Each shell of our sorting grab needs a rib down its middle, between two side plates. It backs the skin and the middle of the blade and leads their load into a cross tube.

Measure from the shell's pivot axis, x outward and y up. The tube is 90 mm in diameter, centred at (116.6, −4.0). The skin comes as two 6 mm panels, one on each side of the rib. Its outer face follows a 172 mm radius about (239, −152), then runs down almost straight, 2.5 degrees outward, to the blade. The blade is 20 mm thick with its edge at (441, −450), and its inner side has a 40 mm long bevel. A curved strip will lie across the outside of both panels and the rib.

If one blade is blocked it takes 50 kN, shared between rib, side plates and skin. Rubble scrapes the inner edge. Quantity: 300 a year.

The rib works as the middle web of a beam whose flange is the skin. It also lies in the path of the rubble, so it is 12 mm wear steel of 450 HB, laser cut and welded in with preheat.

Its outer edge follows the skin's outer face exactly. The panels can then be welded against its two sides, and the strip can lie flat across the joint. Halfway down the leg the rib is about 44 mm deep. That is too little to carry 50 kN alone, and the side plates must take most of it.

At the top, the root hooks round under the cross tube in a 90.4 mm cut, which gives a long weld for the load to pass through. At the bottom it ends on the blade's bevel with a blunt 3 mm tip, because a feather edge would burn away in welding. The inner corner at the shoulder has a 110 mm radius to avoid a notch. There is one 12 mm hole in the leg.

The model, in build123d:

```python
"""Centre rib. Its root hooks round under the cross tube."""

from math import asin, atan2, cos, degrees, dist, radians, sin
from build123d import *

PLATE = 12
SKIN = 6
WELD_GAP = 0.4  # where a piece is welded into a cut hole or slot
PIVOT_Z = 450
SHOULDER = (239, -152)
SKIN_R = 172
BACK_ANGLE, LEG_ANGLE = 81, 2.5  # where the shoulder's arc starts and ends
TUBE_D = 90
TUBE_AT = -144
BLADE_T = 20
BLADE_LAND = 3
BLADE_BEVEL = 40
TIP_LAND = 3  # sides and ribs end on the blade with a blunt tip
SIDE_HOLE_D = 12
RIB_THROAT, RIB_CHIN, RIB_HOLE = (342, -66, 110), (384, -372, 100), (385, -277)
LEVER_RING = 16


def polar(r, angle, about=(0, 0)):
    return about[0] + r * cos(radians(angle)), about[1] + r * sin(radians(angle))


NEUTRAL_R = SKIN_R - SKIN / 2
ARC_L = NEUTRAL_R * radians(BACK_ANGLE - LEG_ANGLE)


def skin(along, above=0):
    """A point of the shell: along the skin from the start of its arc, and above its outer face."""
    on_arc = min(max(along, 0), ARC_L)
    angle = BACK_ANGLE - degrees(on_arc / NEUTRAL_R)
    return polar(along - on_arc, angle - 90, polar(SKIN_R + above, angle, SHOULDER))


TIP_AT = ARC_L + (skin(ARC_L, BLADE_T - BLADE_LAND)[1] + PIVOT_Z) / cos(radians(LEG_ANGLE))
TUBE = skin(TUBE_AT, -TUBE_D / 2)


def heading(a, b):
    return degrees(atan2(b[1] - a[1], b[0] - a[0]))


def outline(*marks):
    """Anticlockwise through corners (x, y), rounded corners (x, y, r) and round eyes."""
    runs = []
    for a, b in zip(marks, marks[1:] + marks[:1]):
        ra, rb = (m[2] if len(m) == 4 else 0 for m in (a, b))
        way = heading(a, b) + degrees(asin((ra - rb) / dist(a[:2], b[:2])))
        runs.append((polar(ra, way - 90, a), polar(rb, way - 90, b), way))
    with BuildSketch() as sketch:
        with BuildLine():
            for (start, end, way), (after, _, _) in zip(runs, runs[1:] + runs[:1]):
                Line(start, end)
                if dist(end, after) > 0.001:
                    TangentArc(end, after, tangent=polar(1, way))
        make_face()
        for x, y, r in (m for m in marks if len(m) == 3):
            fillet(sketch.vertices().sort_by_distance((x, y, 0))[0], r)
    return sketch.sketch


def shoulder_corner(above):
    half = (BACK_ANGLE - LEG_ANGLE) / 2
    return (*polar((SKIN_R + above) / cos(radians(half)), LEG_ANGLE + half, SHOULDER), SKIN_R + above)


def blade_seat():
    """Where a rib's tip lies on the blade's bevel."""
    along, above = TIP_AT - BLADE_BEVEL / 4, 0.75 * (BLADE_T - BLADE_LAND)
    return skin(along, above - TIP_LAND), skin(along, above), skin(TIP_AT - BLADE_BEVEL)


ring = TUBE_D / 2 + LEVER_RING
hook = skin(TUBE_AT + TUBE_D / 3), skin(TUBE_AT - ring, -TUBE_D / 3), (*skin(TUBE_AT - ring, -TUBE_D / 2 - ring), ring)
shape = outline(*hook, RIB_THROAT, RIB_CHIN, *blade_seat(), shoulder_corner(0))
with BuildPart() as rib:
    extrude(shape, PLATE / 2, both=True)
    with Locations(TUBE):
        Hole((TUBE_D + WELD_GAP) / 2)
    with Locations(RIB_HOLE):
        Hole(SIDE_HOLE_D / 2)

result = rib.part
```
